Left half of the gearbox that carries a walking toy robot's legs, motor and gears. Joint plane Z = 0, Z outward, X back, Y up from the floor (mm).

- Ø3 leg pins, fixed: (4, 100), (−10, 100). The first carries 4.9 N at Z = 30.
- Ø3.5 crank shaft, turning, up to 40 mN·m: (4, 120); its clutch ends at Z 7.5.
- Ø2 gear pins, 16 long: (−6.4, 126.0), (−6.4, 136.1); gears end at Z 5.2 and 2.0.
- Upright motor at X −6.4, Y 149.6 to 174.6: Ø20.1, 15.1 over flats; Ø6.1 boss below, Ø10 boss and terminals above. It needs air.
- Circuit board, X 16.8 to 18.4; tabs 15 wide at Y 155 to 158.5 and 180.5 to 184.
- Trunk sockets Ø4.15 on the joint plane: X −18.5 at Y 113 and 137; X 17.1 at Y 118 and 148.
- Cranks start at Z 9.2. A shoulder lever turns about (0, 170); its inner face, at Z 20 and 4 to 7.9 mm from that axis, must not slide inward.
- Two leads pass at (4, 153).
- 100,000 a year.

Shaft and pins decide the material: moulded acetal gives the turning shaft a greased plain bore (3.65 mm) and grips pressed pins. The half is 8.9 mm deep, just inside the cranks, with 1.2 mm walls.

Each leg pin passes through a 6.6 mm boss that reaches the joint plane, so a 2.92 mm hole grips it over about 8.5 mm, behind a lead-in chamfer. The gear pins sit in blind holes in posts, whose ends stop the gears sideways with 0.2 mm play.

Three ribs cradle the motor, and two windows over its flat let heat out. The top is open for its boss and terminals. Two jaws behind take half of each board tab.

Half-round pegs on the front and back edges complete those of the other half and enter the trunk's sockets. A post at Y 170 ends 0.25 mm short of the shoulder lever. Two small posts hold the leads between them. Three sleeves take 2.3 mm screws, sunk from this side. Inside corners are rounded by up to 0.7 mm.

CAD program (build123d, mm):

```python
"""Gearbox left."""

import math
from build123d import *

WALL = 1.3
DRAFT = 1.5
PIN_DRAFT = 0.6
SHUT_DRAFT = 3  # edges of openings in which the halves of a mould shut on each other
COVE = WALL / 2  # radius of the inside corners between walls
ROOT_R = 0.35  # the same at the roots of ribs and bosses
LEAD_IN = 0.3
BORE_DEEP = 12  # of a boss
REACH = 1.3  # how far a hollow runs past its parting
PLAY = 0.15  # round trapped pieces, on each side
CLOSE_RUN = 0.15  # running clearance on a diameter, for gears and where play would show
PILOT_D = 1.84
CLEAR_D = 2.6
BOSS_D = 4.6
WELL_D = 5
SLEEVE_D = 7.2
WELL_FLOOR = 1.8
HIP = (4, 100)
SHOULDER_Z = 170
LINK_AHEAD = 14  # the levelling link runs this far ahead of hip and ankle; the weight stands over the hips, not on the links
CRANK_UP = 20  # crank shaft over the hip
CRANK = (HIP[0], HIP[1] + CRANK_UP)
LINK_TOP = (HIP[0] - LINK_AHEAD, HIP[1])
LEVER_X = 16.5  # the leg lever's inner face
LEVER_T = 3.2
PIN_D = 3  # hip and link pins
PIN_PRESS = 0.08  # their holes in acetal are this much smaller
BOARD = (39, 22, 1.6)
BOARD_AT = (0, 16.8, 169.5)  # behind the gearbox, its sockets toward the back
BOARD_TAB = (15, 3.5)  # above and below, trapped between the gearbox's halves
BOARD_CORNER = 1
POST_END = LEVER_X + LEVER_T + 0.3
HUB_R = 6.6
MODULE = 0.5
PINION_TEETH = 8
MIDDLE_TEETH = 32
OUTPUT_TEETH = 40
GEAR_SLACK = 0.05
CROWN_FACE = (-4.35, -2.85, -1.65)  # its back, and root and tip of its teeth, from the motor's axis
CROWN_PLAY = 0.03  # to the ring that takes its thrust
MIDDLE_LEAN = 60  # the line from the crank to the middle wheel, forward of upright
MIDDLE_APART = MODULE * (OUTPUT_TEETH + PINION_TEETH) / 2 + GEAR_SLACK
MIDDLE = (CRANK[0] - MIDDLE_APART * math.sin(math.radians(MIDDLE_LEAN)), CRANK[1] + MIDDLE_APART * math.cos(math.radians(MIDDLE_LEAN)))
CROWN = (MIDDLE[0], MIDDLE[1] + MODULE * (MIDDLE_TEETH + PINION_TEETH) / 2 + GEAR_SLACK)
MOTOR_FRONT = CROWN[1] + 13.5
MOTOR_D = 20.1  # frame 130
MOTOR_L = 25
MOTOR_TAIL = (10, 2)  # frame 130: diameter and height of the boss on its end cap
GEARBOX_HALF = 8.9
GEARBOX_WALL = 1.2
GEARBOX_INSIDE = GEARBOX_HALF - GEARBOX_WALL
GEARBOX_TOP = MOTOR_FRONT + MOTOR_L + 0.1 + GEARBOX_WALL
GEARBOX_Y = (-18.4, 17)
GEARBOX_NECK = 14.6  # its back, beside the motor
GEARBOX = ((-15, 95.6), (8.5, 95.6), (GEARBOX_Y[1], 111), (GEARBOX_Y[1], 152), (GEARBOX_NECK, 155), (GEARBOX_NECK, GEARBOX_TOP), (GEARBOX_Y[0], GEARBOX_TOP), (GEARBOX_Y[0], 105))
GEARBOX_SCREWS = ((-11.5, 109, 0), (10.5, 138, 0), (7.6, 161, 0))
MOTOR_RIBS = (-0.1, 6, 18)  # their tops, over the motor's face
MOTOR_VENTS = ((6.7, 16.1), (18.7, 24))  # between them, over its flats
GEARBOX_PEGS = {1: (113, 137), -1: (118, 148)}  # their heights, front and back
PEG_D = 4
GEAR_PIN_D = 2
GEAR_PIN_L = 16
SHAFT_D = 3.5
WIRE_POSTS = (4, 153)  # on each side of the gearbox, as (X, Y): the middle between two posts


def closed(faces):
    solid = Solid(Shell(faces)).fix()
    return solid if solid.volume > 0 else Solid(solid.wrapped.Reversed())


def outline(points, z, grow, radius):
    """The edges of a polygon at height z, moved outward by grow, with rounded corners."""
    spots = [Vector(x, y, z) for x, y in points]
    if sum(a.cross(b).Z for a, b in zip(spots, spots[1:] + spots[:1])) < 0:
        spots.reverse()
    ways = [(b - a).normalized() for a, b in zip(spots, spots[1:] + spots[:1])]
    out = [Vector(w.Y, -w.X) for w in ways]
    spots = [p + (out[k - 1] + out[k]) * (grow / (1 + out[k - 1].dot(out[k]))) for k, p in enumerate(spots)]
    lengths = [(b - a).length for a, b in zip(spots, spots[1:] + spots[:1])]
    corners = []
    for k, p in enumerate(spots):
        bend = math.radians(ways[k - 1].get_angle(ways[k]))
        cut = min(radius * math.tan(bend / 2), 0.46 * lengths[k - 1], 0.46 * lengths[k])
        corners.append((p - ways[k - 1] * cut, p + (ways[k] - ways[k - 1]).normalized() * (cut * math.tan(bend / 4)), p + ways[k] * cut))
    edges = []
    for a, b in zip(corners, corners[1:] + corners[:1]):
        edges += [Edge.make_three_point_arc(*a)] * 1 if radius else []
        edges.append(Edge.make_line(a[2], b[0]))
    return edges


def prism(points, z0, z1, radius=0, grow=0, draft=DRAFT, level=None):
    """A polygon drawn from z0 to z1, narrowing by the draft; it has its given size at z0, or at level."""
    slope = math.tan(math.radians(draft)) * math.copysign(1, z1 - z0)
    low, high = (outline(points, z, grow - slope * (z - (z0 if level is None else level)), radius) for z in (z0, z1))
    if radius and all(abs(e.radius - radius) < 1e-6 for e in low + high if e.geom_type == GeomType.CIRCLE):  # every corner has room for the full radius
        sharp = prism(points, z0, z1, 0, grow, draft, level)
        return sharp.fillet(radius, sharp.edges().filter_by(lambda e: abs((e % 0.5).Z) > 0.1))
    sides = [Face(Wire.make_polygon([a @ 0, a @ 1, b @ 1, b @ 0])) if a.geom_type == GeomType.LINE else Face.make_surface_from_curves(a, b) for a, b in zip(low, high)]
    return closed([Face(Wire(low)), Face(Wire(high)), *sides])


def box(x0, x1, y0, y1):
    return ((x0, y0), (x1, y0), (x1, y1), (x0, y1))


def post(x, y, d, z0, z1, draft=PIN_DRAFT):
    """A round post or hole, d across at z1 and wider by the draft at z0."""
    at = Plane((x, y, z0), z_dir=(0, 0, z1 - z0))
    wide = d / 2 + abs(z1 - z0) * math.tan(math.radians(draft))
    return Solid.make_cone(wide, d / 2, abs(z1 - z0), at) if draft else Solid.make_cylinder(d / 2, abs(z1 - z0), at)


def turned(profile, at=(0, 0, 0), way="Z", side=0):
    """A profile of (radius, place) turned about an axis through at; with a side, only the half on that side of the parting."""
    axis, across = {"X": ((1, 0, 0), (0, 1, 0)), "Y": ((0, 1, 0), (-1, 0, 0)), "Z": ((0, 0, 1), (1, 0, 0))}[way]
    face = Face(Wire.make_polygon([Vector(at) + Vector(across) * (r * (side or 1)) + Vector(axis) * s for r, s in profile]))
    return Solid.revolve(face, 180 if side else 360, Axis(at, axis))


ANY = (-300, 300)


def inside_corners(part, *zones):
    """The edges at which two faces of a part meet in an inside corner, and whose middle lies in one of the zones ((x0, x1), (y0, y1), (z0, z1))."""
    sides = {}
    for face in part.faces():
        for edge in face.edges():
            sides.setdefault(edge, []).append(face)
    middles = {edge: edge @ 0.5 for edge, pair in sides.items() if len(pair) == 2}
    near = [(edge, at, *sides[edge]) for edge, at in middles.items() if any(all(min(ends) < v < max(ends) for v, ends in zip(at, zone)) for zone in zones)]
    return [edge for edge, at, a, b in near if a.normal_at(at).cross(b.normal_at(at)).dot(edge % 0.5) < -0.3]


def rounded_end(solid, side, radius):
    """A prism with the edges of its end on that side rounded."""
    return solid.fillet(radius, solid.faces().sort_by(Axis.Z)[-(side > 0)].edges())


def bore(x, y, d, level, side, deep=BORE_DEEP):
    """A blind hole with a lead-in, d across at its mouth on that level, which narrows toward that side."""
    profile = ((0, -0.5), (d / 2 + LEAD_IN + 0.5, -0.5), (d / 2, LEAD_IN), (d / 2 - deep * math.tan(math.radians(PIN_DRAFT)), deep), (0, deep))
    return turned([(r, side * z) for r, z in profile], (x, y, level))


def lead_in(x, y, d, level, side):
    """The chamfer at the mouth of a hole that runs from that level toward that side."""
    return post(x, y, d - 0.2, level - side * 0.1, level + side * (LEAD_IN + 0.1), 45)


def well(x, y, level, side):
    """The counterbore and clearance hole in a sleeve."""
    return post(x, y, WELL_D, side * 46, level + side * WELL_FLOOR) + post(x, y, CLEAR_D, level + side * (WELL_FLOOR + 0.5), level - side, 0)


def rod(r, start, end, at=(0, 0, 0), way="X", side=0):
    return turned(((0, start), (r, start), (r, end), (0, end)), at, way, side)


def gearbox_inside(side, depth):
    return prism(GEARBOX, -side * REACH, side * (GEARBOX_HALF - depth), 3 - depth, -depth, 1, 0)


def gearbox_notches():
    """The motor's cradle: its can, its boss, and the opening for its end cap's boss and terminals."""
    at, half = (CROWN[0], 0, 0), MOTOR_TAIL[0] / 2 + PLAY
    return [rod(MOTOR_D / 2 + 0.05, MOTOR_FRONT, MOTOR_FRONT + MOTOR_L, at, "Y") & prism(box(-30, 30, 100, 200), -GEARBOX_INSIDE + 0.1, GEARBOX_INSIDE - 0.1, draft=0),
            rod(3.07, MOTOR_FRONT - 2, MOTOR_FRONT + 1, at, "Y"), prism(box(CROWN[0] - 8, CROWN[0] + 8, GEARBOX_TOP - 2, GEARBOX_TOP + 1), -half, half, draft=0)]


def board_pockets(side, grow=0):
    """For the board's two tabs; grown, the steel that forms them."""
    (_, y, z), end = BOARD_AT, BOARD[1] / 2 + BOARD_TAB[1]
    return [prism(box(y, y + BOARD[2], *sorted((z + up * (end - BOARD_TAB[1]), z + up * end))), -side, side * (BOARD_TAB[0] / 2 + 0.1 + grow), grow=0.08 + grow, draft=SHUT_DRAFT if grow else PIN_DRAFT, level=side * BOARD_TAB[0] / 2) for up in (1, -1)]


def board_jaws(side):
    """The lower one stands on the case's back, the upper one on an arm."""
    (_, y, z), end, neck = BOARD_AT, BOARD[1] / 2 + BOARD_TAB[1] + 1.5, GEARBOX_NECK
    back, mouth = y + BOARD[2] + 1.5, BOARD[1] / 2 + BOARD_CORNER + 0.1
    lower = box(neck - 0.6, back, z - end, z - mouth)
    upper = ((neck - 2.6, GEARBOX_TOP - 1), (neck - 0.4, GEARBOX_TOP - 1), (neck - 0.4, z + mouth), (back, z + mouth), (back, z + end), (neck - 1.6, z + end))
    return [prism(points, 0, side * (GEARBOX_HALF - 0.1), draft=1) for points in (lower, upper)]


side = 1

ends = {CROWN: {1: 2.2, -1: CROWN_FACE[0] - 0.2}, MIDDLE: {1: 5.4, -1: -1.1}}
with BuildPart() as case:
    add(rounded_end(prism(GEARBOX, 0, side * GEARBOX_HALF, 3, draft=1), side, COVE + GEARBOX_WALL))
    for edge, way, heights in ((GEARBOX_Y[0], -1, GEARBOX_PEGS[1]), (GEARBOX_Y[1], 1, GEARBOX_PEGS[-1])):
        add([turned(((0, edge - way), (PEG_D / 2, edge - way), (PEG_D / 2, edge + way * 2.6), (PEG_D / 2 - 0.4, edge + way * 3), (0, edge + way * 3)), (0, z, 0), "X", side) for z in heights])
    add(post(HUB_R - 0.5, SHOULDER_Z, 3, side * (GEARBOX_HALF - 0.5), side * (POST_END - 0.25)))  # keeps the shoulder lever on its post
    add([post(WIRE_POSTS[0], WIRE_POSTS[1] + up * 2.1, 2, side * (GEARBOX_HALF - 0.5), side * (GEARBOX_HALF + 4)) for up in (1, -1)])
    add(gearbox_inside(side, GEARBOX_WALL), mode=Mode.SUBTRACT)
    floor = side * (GEARBOX_INSIDE + 0.4)
    room = lambda low, high: ((GEARBOX_Y[0], GEARBOX_Y[1] - 1), (GEARBOX[0][1], GEARBOX_TOP - 1), (side * low, side * high))
    on_floor = room(GEARBOX_INSIDE - 0.1, GEARBOX_INSIDE + 0.1)
    add([post(*at, 6.6, floor, 0) for at in (HIP, LINK_TOP)])
    fillet(inside_corners(case.part, (ANY, (GEARBOX[0][1], HIP[1]), (side, side * (GEARBOX_INSIDE - 1)))), 0.7)  # joins these bosses to the wall
    fillet(inside_corners(case.part, on_floor), COVE)
    add([prism(box(GEARBOX_Y[0] + 0.8, 4.8, MOTOR_FRONT + up - 1.2, MOTOR_FRONT + up), floor, 0, draft=PIN_DRAFT, level=0) for up in MOTOR_RIBS])
    fillet(inside_corners(case.part, room(1, GEARBOX_INSIDE + 0.1)), ROOT_R)
    add([post(*at, 4.4, floor, stop[side]) for at, stop in ends.items()])
    if side < 0:  # the crown wheel's thrust ring, right behind its teeth
        face = CROWN_FACE[0] - CROWN_PLAY
        add(post(*CROWN, 13.2, floor, face) - post(*CROWN, 10.8, 0, floor - 1))
    add([post(x, y, SLEEVE_D if side > 0 else BOSS_D, floor, level) for x, y, level in GEARBOX_SCREWS])
    fillet(inside_corners(case.part, on_floor), ROOT_R)
    add(board_jaws(side))
    add(board_pockets(side), mode=Mode.SUBTRACT)
    add([prism(box(CROWN[0] - 9.5, CROWN[0] + 9.5, MOTOR_FRONT + low, MOTOR_FRONT + high), side * (GEARBOX_INSIDE - 1), side * (GEARBOX_HALF + 0.5), 1.5, draft=0)
         for low, high in MOTOR_VENTS], mode=Mode.SUBTRACT)
    add([well(*screw, 1) if side > 0 else bore(*screw[:2], PILOT_D, 0, -1, GEARBOX_INSIDE) for screw in GEARBOX_SCREWS], mode=Mode.SUBTRACT)
    add([*gearbox_notches(), *(post(*at, GEAR_PIN_D + 0.01, 0, side * (GEAR_PIN_L / 2 + 0.05)) for at in ends), post(*CRANK, SHAFT_D + CLOSE_RUN, -10, 10, 0),
         *(post(*at, PIN_D - PIN_PRESS, -10, 10, 0) for at in (HIP, LINK_TOP))], mode=Mode.SUBTRACT)
    add([lead_in(*at, PIN_D, GEARBOX_HALF if side > 0 else 0, -1) for at in (HIP, LINK_TOP)], mode=Mode.SUBTRACT)

result = case.part
```
